A satellite's boom is a springy metal strip that is stored flat on this reel and run out by a motor. One is needed a year.

- Strip: beryllium copper, 0.08 × 52.4 mm. Left free, it curls into a tube 17 mm in diameter. 4.2 m is wound up, and half a turn always stays on.
- Its end is narrowed to a tab 34 mm wide, which is clamped below the winding surface by a bar, 34 × 8 × 3 mm, with two M3 screws 22 mm apart.
- Shaft: 10 mm in diameter, with one flat for a set screw. Peak torque is 0.9 N m.
- The side plates are 61 mm apart.
- A 3 mm locking pin, parallel to the shaft and 21 mm from its axis, enters one end by 4.25 mm. It must find a place at least every 7.5 mm of strip, with some play.
- A pressure roller works between the reel's rims, with its axis 33.7 mm from the shaft's; its hubs are 9 mm in diameter.

Winding strains the strip lengthwise by t/D. On a 50 mm drum that is 0.08 / 50 = 0.16 per cent. Flattening the 17 mm tube strains it more, by 0.08 / 17 = 0.47 per cent across. Hardened beryllium copper bears both, as it yields only at about 0.85 per cent. The full strip takes some 26 turns and builds up about 2 mm. The 58 mm flanges stand 4 mm above the drum, so they still guide the last turn, and pass the roller's hubs by 0.2 mm. Between them are 53.5 mm for the 52.4 mm strip.

The reel is turned from 6061-T6, drum and bore in one set-up so that they run true. It is 57.5 mm long and clears each side plate by 1.75 mm.

A slot 4.2 mm deep sinks the clamping bar below the drum, so the next turn lies smoothly over it. An M5 set screw opposite bears on the shaft's flat.

One end has 24 holes for the locking pin, about 7 mm of strip apart. They are 4 mm wide, for play, and 4.7 mm deep, which leaves 2 mm to the bar's slot.

The model, in CadQuery:

```python
"""Main reel."""

import cadquery as cq

EDGE = 0.5  # lead-in chamfers


class Main:
    drum, width, flange, flange_t = 50, 53.5, 58, 2
    cage_r, cage_holes, cage_depth = 21, 24, 4.7  # the holes end short of the anchor's slot


class Cage:
    pin = 3


SHAFT_D = 10
BAR_SINK = 4.2
BAR_SCREW = 11
SLOT_L = 44
SLOT_W = 10
CAGE_PLAY = 1


def reel(boom):
    """The cage's holes are in its -z end."""
    half, end, floor = boom.width / 2, boom.width / 2 + boom.flange_t, boom.drum / 2 - BAR_SINK
    part = (
        cq.Workplane("XY", origin=(0, 0, -end))
        .circle(boom.flange / 2)
        .extrude(boom.flange_t)
        .union(cq.Workplane("XY", origin=(0, 0, -half)).circle(boom.drum / 2).extrude(boom.width))
        .union(cq.Workplane("XY", origin=(0, 0, half)).circle(boom.flange / 2).extrude(boom.flange_t))
        .cut(cq.Workplane("XY", origin=(0, 0, -end)).circle(SHAFT_D / 2).extrude(2 * end))
        .faces("<Z or >Z")
        .edges()
        .chamfer(EDGE)
    )

    slot = (
        cq.Workplane("YZ", origin=(floor, 0, 0))
        .rect(SLOT_W, SLOT_L)
        .extrude(BAR_SINK)
        .edges("|X")
        .fillet(3.5)
    )
    anchors = cq.Workplane("YZ", origin=(floor, 0, 0)).pushPoints([(0, -BAR_SCREW), (0, BAR_SCREW)])
    cage = (
        cq.Workplane("XY", origin=(0, 0, -end))
        .polarArray(boom.cage_r, 0, 360, boom.cage_holes)
        .circle((Cage.pin + CAGE_PLAY) / 2)
        .extrude(boom.cage_depth)
    )
    return (
        part.cut(slot)
        .cut(anchors.circle(3 / 2).extrude(-6.5))
        .cut(anchors.circle(2.5 / 2).extrude(-floor))
        .cut(cq.Workplane("YZ", origin=(-boom.drum / 2, 0, 0)).circle(5 / 2).extrude(boom.drum / 2))
        .cut(cage)
    )


result = reel(Main)
```
